Sixteen of these carry a filled bag in a palletizing gripper, eight from each side, which makes 1,920 a year. Each stands in an upright 12.1 mm hole through a bar 60 mm high, held by an M8 set screw from the side at mid-height; from the bar's middle the bag's underside lies about 175 mm down, and the holes of the two bars are 580 mm apart when the jaws are shut, with at least 80 mm to stay free between opposite tips. They dip between conveyor rollers with 25 mm gaps, slide out from under woven or paper bags that must not tear, and may get wet; in a hard stop a finger bears 110 N, spread over its length under the bag.

A plain rod, bent once, does the whole job. I use 12 mm 304: it fills the bar's hole, leaves 6.5 mm on either side between the rollers, and needs no paint that would rub off on the bags.

The upright leg goes right through the bar, for the longest grip. The lower leg lies 180 mm under the bar's middle and reaches 240 mm inward, so opposite tips stay 100 mm apart.

The bag lies on the straight run past the bend, from 30 to 240 mm out, so the 110 N act 135 mm out and the moment is 14.9 Nm. On a 12 mm rod, with 170 mm³ of section modulus, that is 88 MPa, well under the yield of about 205. The tip sinks by about 3.5 mm, which a bag doesn't notice.

The bend has a 30 mm radius, 2.5 diameters, which the rod takes without cracking. Both ends have 2 mm chamfers, so that the rod slips out without catching the weave.

The model, in CadQuery:

```python
"""Finger. The origin is the bar's middle; y points up, and the lower leg reaches inward along -x."""

import cadquery as cq

COMB = (30, 60)
FINGER_D, FINGER_DROP, FINGER_R, FINGER_REACH, FINGER_TIP = 12, 180, 30, 240, 2  # shut, the tips are 100 apart

path = (
    cq.Workplane("XY")
    .moveTo(0, COMB[1] / 2)
    .lineTo(0, -FINGER_DROP + FINGER_R)
    .tangentArcPoint((-FINGER_R, -FINGER_DROP), relative=False)
    .lineTo(-FINGER_REACH, -FINGER_DROP)
)

finger = (
    cq.Workplane("XZ", origin=(0, COMB[1] / 2, 0))
    .circle(FINGER_D / 2)
    .sweep(path)
    .faces("%PLANE")
    .edges()
    .chamfer(FINGER_TIP)
)

result = finger
```
